Carry a faucet's spout on the valve body in the wall, and lead the water into it. Distances run outward from the tiles.

- Valve body: female G1/2, its face 3 to 32 mm behind the tiles, with 15 mm of thread to use.
- Spout bore: 17.5 mm from 10.5 to 32.5, then narrowing to 16.5 mm from 33.4 to 41.5.
- An M5 cone-point screw (1.25 mm tip) enters the spout from below at 26.5. Tightening it must draw the spout toward the wall and lock it.
- The fitter can set the depth within 1.5 mm either way.
- Seal with a 13 x 2 O-ring; the screw's hole must stay dry.
- Load: 100 N downward, 214.5 mm out.
- Water: 5 L/min, 10 bar, 70 °C.
- It is tightened from the front. 30,000 a year.

The nose load makes this a beam first and a pipe second. It is turned from CW617N brass bar, with an 8 mm bore. At the tiles the 17.44 mm shank carries 21.45 Nm / 498 mm³ = 43 MPa.

The shank fits the 17.5 mm bore on both sides of a neck, so the spout rests on a 20 mm span. The neck is 13.5 mm across. Its front flank is a 30 degree ramp, and the screw's point sliding down it pulls the spout to the wall. The ramp is 3.4 mm long and centred on the point, which covers the 1.5 mm setting error.

The head is 16.3 mm and only seals. Its O-ring sits at 36.5 mm, ahead of the screw, in a groove that squeezes it by 20%.

The thread runs 47 mm back for the deepest body and is cut shorter for others. A broached 8 mm hexagon in the front end takes the key.

The part in FreeCAD (millimetres):

```python
"""Connector."""

import math

import FreeCAD as App
import Part
from FreeCAD import Vector

BODY_Z = -32  # the valve body's face at its deepest; it may lie 29 nearer the tiles
CONNECTOR_RING = (13, 2)
GROOVE_DEPTH, GROOVE_WIDTH = 0.8, 1.4  # times the cord
PLATE_T = 9.5
BORE_D = 16.5
GUIDE_D = 17.5
SET_SCREW_Z = 17
CONE_POINT = 1.25
G_HALF_D = 20.955
CONNECTOR_BACK = BODY_Z - 15
SHANK_D, HEAD_D = GUIDE_D - 0.06, BORE_D - 0.2  # the shank carries the spout, the head only seals
NECK_D, NECK_W, NECK_RAMP = 13.5, 2, 30  # the set screw's point runs down the ramp and draws spout and plate to the tiles
WATER_D, HEX_AF, HEX_DEPTH = 8, 8.1, 10  # socket for an 8 mm hexagon key
SHANK_END, CONNECTOR_RING_Z, CONNECTOR_END, CONNECTOR_CHAMFER = 30.5, 36.5, 41.5, 1.5


def tan(degrees):
    return math.tan(math.radians(degrees))


def groove_d(ring, seat_d):
    """The floor of a shaft's groove, whose O-ring seals in a bore of seat_d."""
    return seat_d - 2 * GROOVE_DEPTH * ring[1]


NECK_DEPTH = (SHANK_D - NECK_D) / 2
RAMP_L = NECK_DEPTH / tan(NECK_RAMP)
NECK_FRONT = PLATE_T + SET_SCREW_Z + CONE_POINT / 2 - RAMP_L / 2  # the point meets the middle of the ramp


def turned(*points):
    """A solid of revolution about z, from an outline of (diameter, z) points."""
    outline = [Vector(d / 2, 0, z) for d, z in points]
    face = Part.Face(Part.makePolygon(outline + outline[:1]))
    return face.revolve(Vector(0, 0, 0), Vector(0, 0, 1), 360)


def groove(ring, seat_d, z):
    floor, half = groove_d(ring, seat_d), GROOVE_WIDTH * ring[1] / 2
    return turned((floor, z - half), (seat_d + 1, z - half), (seat_d + 1, z + half), (floor, z + half))


neck_back, c = NECK_FRONT - NECK_W, CONNECTOR_CHAMFER
hex_r = HEX_AF / 2 / math.cos(math.radians(30))
corners = [
    Vector(hex_r * math.cos(math.radians(a)), hex_r * math.sin(math.radians(a)), CONNECTOR_END - HEX_DEPTH)
    for a in range(0, 360, 60)
]
hex_socket = Part.Face(Part.makePolygon(corners + corners[:1])).extrude(Vector(0, 0, HEX_DEPTH))
connector = (
    turned((WATER_D, CONNECTOR_BACK), (G_HALF_D - 2 * c, CONNECTOR_BACK), (G_HALF_D, CONNECTOR_BACK + c),
           (G_HALF_D, -c / 2), (G_HALF_D - c, 0), (SHANK_D, 0), (SHANK_D, neck_back - NECK_DEPTH),
           (NECK_D, neck_back), (NECK_D, NECK_FRONT), (SHANK_D, NECK_FRONT + RAMP_L), (SHANK_D, SHANK_END),
           (HEAD_D, SHANK_END + 1), (HEAD_D, CONNECTOR_END - c), (HEAD_D - c, CONNECTOR_END), (WATER_D, CONNECTOR_END))
    .cut(groove(CONNECTOR_RING, BORE_D, CONNECTOR_RING_Z))
    .cut(hex_socket)
)

result = connector
Part.show(result)
```
